The rod seal of a small air cylinder sits in a 9 mm pocket that opens to the front. The retaining ring that holds everything in has an opening of about 10.6 mm, so by itself it would let the seal out. This part goes between them.

From the body's front face: the ring bears at 3.5 deep, and the rod cover with its seal begins at 6.5. The mouth is 13 mm wide. A 5.95 mm polished stainless rod slides through and is guided by the cover; it should not run on this part.

At the end of each outward stroke about 330 N passes from the cover to the ring. The front side is open to shop air. We use 8,000 a year.

The space sets a plain ring 3 mm thick and 12.9 mm across, 0.1 mm under the mouth. The choice that matters is the bore. At 6.2 mm it leaves 0.125 mm all round the rod: enough not to touch in normal running, and small enough that the seal can't creep out.

I use free-cutting C360 brass, turned from bar. It machines quickly, and if the rod ever does touch, brass is softer than stainless and won't score it. Nickel plating was meant to keep the open side from tarnishing, but it lines the bore too, and it is usually harder than the rod. Leave it off and fit the ring as bare brass; tarnish does it no harm. Both outer edges have 0.3 mm chamfers so the ring drops into the mouth by hand, and the bore has the same lead-in on one side.

CAD program (CadQuery, mm):

```python
"""Seal support. z = 0 is the face on the retaining ring, 3.5 mm behind the body's front face; z runs to the rear, toward the seal."""

import cadquery as cq

ANODISED_FIT = 0.1  # clearance on diameter in the body's hard-anodised mouth
LEAD = 0.3  # lead-in chamfer
MOUTH_D = 13
SUPPORT_T, SUPPORT_BORE = 3, 6.2

support = (
    cq.Workplane("XY")
    .circle((MOUTH_D - ANODISED_FIT) / 2)
    .extrude(SUPPORT_T)
    .edges("%CIRCLE")
    .chamfer(LEAD)
    .faces(">Z")
    .workplane()
    .cskHole(SUPPORT_BORE, SUPPORT_BORE + 2 * LEAD, 90)
)

result = support
```
